The drive axle of a tracked robot leaves its gear case through a 10 mm steel cover. This part holds the axle's bearing and seal in that cover. Heights are from the cover's inner face.

- Bearing 6206, 62 mm across and 16 mm wide, from 4.5 to 20.5 mm. It goes in from the inside and must be held both ways.
- Shaft seal for a 35 mm shaft, 52 mm across and 7 mm wide, outside the bearing.
- The cover has a 74.3 mm hole, and welding is allowed.
- Outside the cover a ring turns with the axle. Its recess has a 78 mm bore and a floor at 32.5 mm.
- Radial load 4.0 kN, from a blow on the track's drive wheel.
- Grease inside, mud and water outside.
- 240 a year.

The cover is too thin for a 16 mm bearing, so a separate boss is welded into it. S355 tube welds well, and its bore saves most of the drilling.

At 74 mm outside, the wall round the bearing is 6 mm thick, and 2 mm remain to the turning ring. The boss is 29.5 mm long and ends 3 mm short of the recess's floor. Mud must pass these narrow gaps before it reaches the seal.

The bearing goes in from the gear side against a shoulder, where the bore narrows from 62 to 52 mm. A circlip in a groove of 65 × 2.15 mm holds it from behind. The 52 mm bore goes on for 9 mm and takes the 7 mm seal. A sharp edge at its mouth could shave the seal's rim as it is pressed in, so the last 1 mm opens to 53 mm. This lead-in chamfer of 27° leaves 8 mm of full bore for the seal.

Welding would pull a finished seat out of round. Seat, groove and seal bore are therefore cut after the boss is in the cover.

The model, in CadQuery:

```python
"""Axle boss. The cover's inner face lies at z = 80.5, and z points outward."""

import cadquery as cq

BEARINGS = {"6004": (20, 42, 12), "6005": (25, 47, 12), "6206": (30, 62, 16), "7201": (12, 32, 10), "61816": (80, 100, 10), "61909": (45, 68, 12), "four-point": (80, 96, 8)}
CASE_BOSS = (74, 110)
CASE_H = 80.5
CASE_BEARING_Z = 85
SEAL_BORE = 52
SEAL_LEAD = (53, 1)  # diameter at the mouth, and length: 27 degrees, so that the seal's rim isn't shaved
BORE_GROOVE = (65, 2.15)
CHAMFER = 1

seat, (d, top), (_, bore, width), (groove, t) = CASE_BEARING_Z, CASE_BOSS, BEARINGS["6206"], BORE_GROOVE

# Half the section, from (diameter, z) corners
section = [
    (bore, CASE_H),
    (d, CASE_H),
    (d, top - CHAMFER),
    (d - 2 * CHAMFER, top),
    (SEAL_LEAD[0], top),
    (SEAL_BORE, top - SEAL_LEAD[1]),
    (SEAL_BORE, seat + width),
    (bore, seat + width),
    (bore, seat),
    (groove, seat),
    (groove, seat - t),
    (bore, seat - t),
]

result = (
    cq.Workplane("XZ")
    .polyline([(diameter / 2, z) for diameter, z in section])
    .close()
    .revolve(360, (0, 0, 0), (0, 1, 0))
)
```
